Mast and carriage of a small stacker truck are guided by rollers in steel channels. 480 rollers are needed a year.

Take the inner face of the roller's bearing as zero and measure toward the channel's web.
- Bearing: 6204, 20 x 47 x 14, pushed in from the web side. A circlip on the axle holds its inner ring.
- The axle's collar, 26 in diameter, fills the 5 mm between the bearing and the plate that carries it.
- The channel's flanges reach from 1 to 21 and are 60 to 60.2 apart. They are bare, cold-drawn steel, greased.
- A fixed thrust pad stands beyond the axle's end at 17; the roller must not touch it.
- Load: up to 1.1 kN against either flange, at up to 50 mm/s.
- The roller must turn freely against one flange without touching the other.

The roller is a hardened ring round a standard bearing. I turn it from 16MnCr5, then case-harden and grind it: a hard tread resists wear while the core stays tough. The flanges are softer, so the pressure has to suit them. With about 13 mm of tread on the flange, 1.1 kN gives roughly 320 MPa of contact pressure.

The tread is 59.5, which leaves at least 0.5 to the far flange. Its last cut can be set from the gauged track.

The bore is 46.98, a light press on the bearing, and open toward the web. At zero it steps in to 41, a lip 2.5 thick that stops the outer ring and passes well clear of the 26 mm collar. Half the 5 mm gap to the plate remains free. A 0.8 radius at the foot of the bore clears the bearing's corner. The other end stops at 15, short of the pad. That leaves a wall of 6.3 mm, and 1 mm chamfers keep the tread's edges off the track.

CAD program (CadQuery, mm):

```python
"""Roller."""

import cadquery as cq

LEAD_IN = 0.5
BORE_FIT = 0.02
ROLLER_BEARING = (20, 47, 14)
ROLLER_D = 59.5
ROLLER_LIP = (41, 2.5)
ROLLER_CORNER = 0.8
ROLLER_BORE = ROLLER_BEARING[1] - BORE_FIT

bore_depth = ROLLER_BEARING[2] + 1

roller = (
    cq.Workplane("XY", origin=(0, 0, -ROLLER_LIP[1]))
    .circle(ROLLER_D / 2)
    .extrude(ROLLER_LIP[1] + bore_depth)
    .edges("%CIRCLE")
    .chamfer(1)
)

# The bearing's seat, with its floor at z = 0
roller = (
    roller.faces(">Z")
    .workplane(origin=(0, 0, 0))
    .hole(ROLLER_BORE, bore_depth)
    .edges(cq.selectors.NearestToPointSelector((0, 0, 0)))
    .fillet(ROLLER_CORNER)
)

# The opening through the lip
roller = roller.faces(">Z").workplane(origin=(0, 0, 0)).hole(ROLLER_LIP[0])

# Lead-ins at both ends of the bore
for end in (">Z", "<Z"):
    roller = roller.faces(end).edges(cq.selectors.RadiusNthSelector(0)).chamfer(LEAD_IN)

result = roller
```
